- Cylinder and frame of an air drive that turns valves. Datum: where the horizontal piston axis crosses the vertical pinion axis.
- Two opposed pistons, bore 83, O-ring seals; air drives them apart, springs in the end spaces push them back with 2.0 to 3.8 kN in all; end caps at ±74, four M6 on 66 x 72.
- Pinion, fitted from below: 35 bore at the bottom; at the top a 24 x 6 bush above a thrust face at +42, then a 20 shaft with ring seal and outer thrust washer, 28 across.
- Base at −54.5: ISO 5211 F05 and F07, recess 35 x 3.
- Top at +54.5: M5 on 80 x 30.
- Side face at 55, centred at −22: NAMUR, M5 on 32 x 24, two G1/4 ports 24 apart. One feeds the space between the pistons, the other lets both end spaces breathe.
- Same side: two M8 stop screws with lock nuts and seals, ±15.5 along the pistons, +32.5 high, up to 4.4 kN.
- Air to 8 bar; damp plant.
- 3,000 a year. All in mm.

Everything along the piston axis can share one section, so the part is extruded in 6063-T6 and sawn to 148 mm. The section brings the flat faces, a 4 mm gallery for the end spaces and the bore, about 1 mm under size. Extrusion strays by some tenths, and the piston guides have only 0.1 mm of play, so the bore is then cut and honed to 83 mm. The finished part is anodised against damp and wear; the sizes hold after it. Where air drives the pistons, the side wall is at least 4.5 mm away from the ports and tapped holes: 0.8 × 83 / (2 × 4.5) = 7.4 MPa. Opposite the ports the outside follows the bore, which saves metal.

Each end is opened to 84.4 mm for 7 mm. A slanted hole joins this mouth to the gallery, and the piston seal passes it without touching. A 30° lead-in then closes the seal down to 83 mm. The second port reaches the gallery through an undercut at its floor.

The 35 mm pinion bore runs out through the base, where it also serves as the ISO recess. The upper bores are cut on the same axis. The outer washer has a spot face 0.5 mm deep.

Each stop screw has about 19 mm of thread, with a seat for its seal at the mouth.

CAD program (FreeCAD, mm):

```python
"""Housing."""

import FreeCAD as App
import Part
from FreeCAD import Vector
from math import cos, hypot, radians, sin, sqrt, tan

PITCH = {3: 0.5, 5: 0.8, 6: 1, 8: 1.25, 9.73: 0.907, 13.16: 1.337}
CORE = {3: 2.5, 5: 4.2, 6: 5, 8: 6.8, 9.73: 8.8, 13.16: 11.8}
G14 = 13.16
RUN_OUT = 2  # pitches of core hole under a thread
LEAD, LEAD_ANGLE = 0.4, 30  # lead-ins for seals: wider by so much a side
F05, F07 = 50, 70  # ISO 5211 bolt circles
RECESS_D = 35
BORE, HOUSING_L, TOP, SIDE, NAMUR_Y = 83, 148, 54.5, 46, -55
END = HOUSING_L / 2
SECTION = [(24, TOP, 3), (-24, TOP, 3), (-25.5, 43.5, 3), (-SIDE, 43, 3), (-SIDE, 1, 4), (NAMUR_Y, 0, 2), (NAMUR_Y, -45, 2),
           (-31, -45, 2), (-31, -TOP, 2), (37, -TOP, 2), (37, -45, 1), (41.5, -43, 2), (41.5, 43, 3), (25.5, 43.5, 3)]  # y, z, radius
CAP_SCREWS = [(a * 33, b * 36) for a in (-1, 1) for b in (-1, 1)]
TOP_HOLES = [(a * 40, b * 15) for a in (-1, 1) for b in (-1, 1)]  # VDI/VDE 3845, 80 x 30
NAMUR_X, NAMUR_H, NAMUR_Z = 12, 16, -22  # NAMUR pad, 32 x 24
CAP_THREAD, ACCESSORY_THREAD, PORT_THREAD, F05_THREAD, F07_THREAD = 17, 9, 12.5, 12, 12  # depths
PORT_FLOOR = NAMUR_Y + PORT_THREAD + RUN_OUT * PITCH[G14]
GALLERY, GALLERY_D = (-41, -32), 4
LINK_Z, LINK_D, LINK_W = -26, 11, 2.5
GALLERY_SEAT = (6, 3.5)
MOUTH_D, MOUTH_L = 84.4, 7
WINDOW_D, WINDOW_X, WINDOW_SLOPE = 3.5, END - 3.7, 30
STOP_X = 15.5
STOP_Z = 32.5
STOP_SEAL = (10, 1.05)  # the O-ring fills all of this room, so that the nut presses it down to the thread's root
LOWER_D = RECESS_D
LOWER_LEAD = 0.6
UPPER_BORE = 20.2
UPPER_LEAD = (0.55, 15)  # a side, degrees: ISO 3601-2 lead-in for the upper seal, edges brushed round
CEILING = 42
CEILING_D = 30
BUSH_D = 24
BUSH_H = 6
WASHER_SEAT = (29, 0.5)
X, Y, Z = Vector(1, 0, 0), Vector(0, 1, 0), Vector(0, 0, 1)


def flange_holes(circle):
    return [(a * circle / sqrt(8), b * circle / sqrt(8)) for a in (-1, 1) for b in (-1, 1)]


def bore(places, along, d, depth):
    return [Part.makeCylinder(d / 2, depth, Vector(place), along) for place in places]


def tap(places, along, d, depth):
    return bore(places, along, d, depth) + bore(places, along, CORE[d], depth + RUN_OUT * PITCH[d])


def lead_in(places, along, d, wide=LEAD, angle=LEAD_ANGLE):
    height = 2 * wide / tan(radians(angle))
    return [Part.makeCone(d / 2 + wide, d / 2 - wide, height, Vector(place), along) for place in places]


def round_corner(before, corner, after, radius):
    """Start, middle and end of the arc that rounds a corner."""
    u, v = (before - corner).normalize(), (after - corner).normalize()
    half = u.getAngle(v) / 2
    inward = (u + v).normalize()
    reach = radius / tan(half)
    return [corner + u * reach, corner + inward * (radius / sin(half) - radius), corner + v * reach]


def housing_outline():
    corners = [Vector(0, y, z) for y, z, radius in SECTION]
    arcs = [round_corner(corners[i - 1], corners[i], corners[(i + 1) % len(corners)], SECTION[i][2])
            for i in range(len(corners))]

    # the back follows the bore
    radius = 6
    y = SECTION[-2][0] + radius
    centre = Vector(0, y, -sqrt((SIDE + radius) ** 2 - y ** 2))
    to_bore = centre * (-1 / (SIDE + radius))
    low = [centre - Y * radius, centre + (to_bore - Y).normalize() * radius, centre + to_bore * radius]
    high = [Vector(0, p.y, -p.z) for p in reversed(low)]
    arcs[-2:-2] = [low, [low[-1], Y * SIDE, high[0]], high]

    edges = []
    for arc, following in zip(arcs, arcs[1:] + arcs[:1]):
        edges.append(Part.Arc(*arc).toShape())
        if (following[0] - arc[-1]).Length > 1e-6:
            edges.append(Part.makeLine(arc[-1], following[0]))
    return Part.Face(Part.Wire(edges))


def window(s):
    """Start, way and length of the slanted hole at the end s."""
    out, slope = Vector(0, *GALLERY).normalize(), radians(WINDOW_SLOPE)
    way = out * cos(slope) - X * (s * sin(slope))
    return X * (s * WINDOW_X) + out * (MOUTH_D / 2) - way * 2, way, (hypot(*GALLERY) - MOUTH_D / 2) / cos(slope) + 1


housing = housing_outline().translated(X * -END).extrude(X * HOUSING_L)

cuts = bore([(-END, 0, 0)], X, BORE, HOUSING_L)
cuts += bore([(-END, *GALLERY)], X, GALLERY_D, HOUSING_L)
for s in (1, -1):
    inward = X * -s
    cuts += tap([(s * END, y, z) for y, z in CAP_SCREWS], inward, 6, CAP_THREAD)
    cuts += bore([(s * END, 0, 0)], inward, MOUTH_D, MOUTH_L)
    cuts += lead_in([(s * END, 0, 0)], inward, MOUTH_D)
    cuts += lead_in([(s * (END - MOUTH_L), 0, 0)], inward, BORE, (MOUTH_D - BORE) / 2)
    cuts += bore([(s * END, *GALLERY)], inward, *GALLERY_SEAT)
    start, way, length = window(s)
    cuts += bore([start], way, WINDOW_D, length)
for d, z in ((LOWER_D, 0), (CEILING_D, CEILING), (BUSH_D, CEILING + BUSH_H), (UPPER_BORE, TOP)):
    cuts += bore([(0, 0, -TOP)], Z, d, TOP + z)
cuts += lead_in([(0, 0, -TOP)], Z, LOWER_D, LOWER_LEAD)
cuts += lead_in([(0, 0, CEILING + BUSH_H)], Z, UPPER_BORE, *UPPER_LEAD)
cuts += bore([(0, 0, TOP)], -Z, *WASHER_SEAT)
cuts += tap([(x, y, -TOP) for x, y in flange_holes(F05)], Z, 6, F05_THREAD)
cuts += tap([(x, y, -TOP) for x, y in flange_holes(F07)], Z, 8, F07_THREAD)
cuts += tap([(x, y, TOP) for x, y in TOP_HOLES], -Z, 5, ACCESSORY_THREAD)
cuts += lead_in([(x, y, TOP) for x, y in TOP_HOLES], -Z, 5)
cuts += tap([(x, NAMUR_Y, NAMUR_Z + h) for x in (-NAMUR_X, NAMUR_X) for h in (-NAMUR_H, NAMUR_H)], Y, 5, ACCESSORY_THREAD)
cuts += tap([(x, NAMUR_Y, NAMUR_Z) for x in (-NAMUR_X, NAMUR_X)], Y, G14, PORT_THREAD)
cuts += bore([(-NAMUR_X, NAMUR_Y, NAMUR_Z)], Y, GALLERY_D, -NAMUR_Y)  # port A to the centre chamber
cuts += bore([(NAMUR_X, PORT_FLOOR, LINK_Z)], -Y, LINK_D, LINK_W)  # port B to the gallery
stops = [(x, -SIDE, STOP_Z) for x in (-STOP_X, STOP_X)]
cuts += bore(stops, Y, 8, SIDE)
cuts += bore(stops, Y, *STOP_SEAL)

for tool in cuts:
    housing = housing.cut(tool)

result = housing.removeSplitter()
Part.show(result)
```
